Design the tread for a pallet shuttle's wheel. It goes on a steel rim that is 32 wide: 75 in diameter over the middle 26, sloping down to 70 at a 2 mm land on each edge. The axle stands 50 above a steel running ledge.

The wheel carries 430 kg as a rule and 580 kg with a badly placed pallet, at 0.7 m/s. It runs back empty at 1.1 m/s. Under load the axle bows, so the wheel leans by 0.7 to 1.0 degrees and presses harder on its edge toward the hull.

Measured from the wheel's middle plane, the ledge is flat as far as 17.8 outward, where the bend up to the rail's web begins, and as far as 15 inward, where the ledge bends down at a radius of 8. The vehicle can shift 4.8 sideways. Neighbouring parts leave room from 18 inward to 19 outward, and up to radius 54. Dusty indoor floors; we need 1200 a year.

580 kg on a small wheel is hard on the bond between tread and rim, and rolling heats the tread. I cast a polyurethane of 60 Shore D hot onto the primed rim and post-cure it. Unlike an injected thermoplastic it is cross-linked, so it doesn't flow when warm.

With the axle 50 above the ledge the outside is 100, which leaves 12.5 of depth over the rim to spread the load before it reaches the bond. At each edge the tread wraps down onto the rim's land.

The full 32 of width is used. A 3 mm radius on the outer edge ends the flat tread at 13. After 4.8 of side shift that reaches 17.8, just where the ledge's bend begins. The inner edge has a 1 mm radius, so the flat tread is 28 wide. After 4.8 of shift toward the hull, its inner 4.8 hangs over the ledge's downward bend. The other 23.2 then carry the 580 kg, at 245 N per mm of width instead of 203, a fifth more.

The tread is a cone of 0.5 degrees, 0.28 smaller in radius toward the hull. It takes up half or more of the lean, and helps the wheel out of its mould.

The part in build123d (millimetres):

```python
"""Tyre."""

import math
from build123d import *

WHEEL_D = 100
WHEEL_W = 32
TREAD, TREAD_EDGES = 12.5, (1, 3)  # deep enough to spread the load before it reaches the bond; radii of its inner edge and of the outer one, which clears the rail's bend
CORE_D, RIM_W, RIM_LAND = 70, 26, 2  # a lip of the tread lies on a land at each side of the rim
TREAD_CONE = 0.5  # degrees, falling toward the hull, to take up half or more of the wheel's lean when a full pallet bows the axle


def outline(points):
    """A sketch through (x, y) or (x, y, corner radius) points."""
    with BuildSketch() as sketch:
        Polygon(*[p[:2] for p in points], align=None)
        for p in points:
            if len(p) > 2 and p[2]:
                fillet(sketch.vertices().sort_by_distance((p[0], p[1], 0))[0], p[2])
    return sketch.sketch


def turned(profile):
    """A round body about z from (radius, z) points."""
    with BuildPart() as body:
        with BuildSketch(Plane.XZ):
            add(outline(profile))
        revolve(axis=Axis.Z)
    return body.part


RIM_SIDE = [(CORE_D / 2, WHEEL_W / 2), (CORE_D / 2, WHEEL_W / 2 - RIM_LAND), (WHEEL_D / 2 - TREAD, RIM_W / 2)]
CORE_RIM = [(r, -z) for r, z in RIM_SIDE] + RIM_SIDE[::-1]  # knurled and primed for the tread

fall = WHEEL_W * math.tan(math.radians(TREAD_CONE))

result = turned([*CORE_RIM, (WHEEL_D / 2, WHEEL_W / 2, TREAD_EDGES[1]), (WHEEL_D / 2 - fall, -WHEEL_W / 2, TREAD_EDGES[0])])
```
